Design the warm end of a cryopump's cold finger, which closes the vacuum below and carries the helium drive above. Datum is the top of the neck flange: 90 mm bore, a face O-ring out to 98 mm, and six 5.5 mm holes on 113.5 mm from 30°, every 60°. On the same circle, at 50°, 130°, 230° and 310°, it has 10.5 mm holes through which a fitter must be able to undo the drive from below with the vacuum still shut. The drive housing, a 94 x 104 mm block with its corners rounded to 134 mm across, has a 76 mm recess 4.5 mm deep, an O-ring out to 81.4 mm, and M6 threads 12 mm deep at those four angles. A 304 cylinder, 64 mm outside and 60 mm bore, passes through the middle and must be joined gas-tight; its shoulder stops 4 mm below datum. Helium can reach 26 bar. Make 400 a year.

At 26 bar the helium lifts the housing with 13.5 kN over the 81.4 mm seal and pushes the cylinder down with 8.4 kN over its full 64 mm, as its top end stands in the helium too. The flange is 304, like the cylinder, so both expand alike in the brazing furnace. It is turned from hollow bar, then drilled and tapped.

The cylinder sits in a 64.1 mm bore, 25 mm long. The braze then carries about 8,360 / (π × 64 × 25) = 1.7 MPa.

The plate is 17 mm thick and 134 mm across. Counterbores 7 mm deep sink the M6 heads and their washers below the face and leave 10 mm under them. The six M5 threads for the neck are blind, 11 mm deep, and stay tight when the four M6 screws come out. Spigots 4 mm high, 89.8 and 75.94 mm across, centre the neck and the housing.

CAD program (FreeCAD, mm):

```python
"""Warm flange."""

import FreeCAD as App
import Part
from FreeCAD import Vector
from math import cos, radians, sin

EDGE = 0.5
WELD_GAP = 0.2
BRAZE_GAP = 0.1
SLIP = 0.06
PITCH = {3: 0.5, 4: 0.7, 5: 0.8, 6: 1, 10: 1, 14: 1.5, 16: 1, 20: 1.5, 34: 1.5}
CLEAR = {3: 3.4, 4: 4.5, 5: 5.5, 6: 6.6}
COLLAR_BORE = 90
COLLAR_PCD = 113.5
WARM_D = 134
WARM_T = 17
REGISTER_D = 76
SPIGOT = 4
HEAD_A, HEAD_SINK_D, HEAD_SINK = 50, 10.5, 7
TUBE_TOP_D = 64


def polar(r, angle):
    return Vector(r * cos(radians(angle)), r * sin(radians(angle)), 0)


def circle(pcd, count, start=0):
    return [polar(pcd / 2, start + 360 * k / count) for k in range(count)]


COLLAR_BOLTS = circle(COLLAR_PCD, 6, 30)
HEAD_BOLTS = [polar(COLLAR_PCD / 2, a) for a in (HEAD_A, 180 - HEAD_A, 180 + HEAD_A, -HEAD_A)]
COLLAR_TAP = 11


def disc(d, z0, z1):
    return Part.makeCylinder(d / 2, z1 - z0, Vector(0, 0, z0))


def holes(shape, places, d, depth):
    return shape.cut([Part.makeCylinder(d / 2, depth, p) for p in places])


def tapped(shape, places, m, depth):
    """Blind threads, drilled two pitches deeper."""
    shape = holes(shape, places, m, depth)
    return holes(shape, places, m - PITCH[m], depth + 2 * PITCH[m])


def rims(shape, *places):
    """The round edges about z at these (diameter, height)."""
    return [e for e in shape.Edges if isinstance(e.Curve, Part.Circle) for d, z in places
            if abs(2 * e.Curve.Radius - d) < 0.001 and (e.Curve.Center - Vector(0, 0, z)).Length < 0.001]


p = disc(COLLAR_BORE - WELD_GAP, -SPIGOT, 0)
p = p.fuse([disc(WARM_D, 0, WARM_T),
            disc(REGISTER_D - SLIP, WARM_T, WARM_T + SPIGOT)]).removeSplitter()
p = p.cut(disc(TUBE_TOP_D + BRAZE_GAP, -SPIGOT, WARM_T + SPIGOT))
p = p.makeChamfer(EDGE, rims(p, (WARM_D, 0), (WARM_D, WARM_T), (COLLAR_BORE - WELD_GAP, -SPIGOT),
                             (REGISTER_D - SLIP, WARM_T + SPIGOT), (TUBE_TOP_D + BRAZE_GAP, -SPIGOT)))
p = tapped(p, COLLAR_BOLTS, 5, COLLAR_TAP)
p = holes(p, HEAD_BOLTS, CLEAR[6], WARM_T)
p = holes(p, HEAD_BOLTS, HEAD_SINK_D, HEAD_SINK)

result = p
Part.show(result)
```
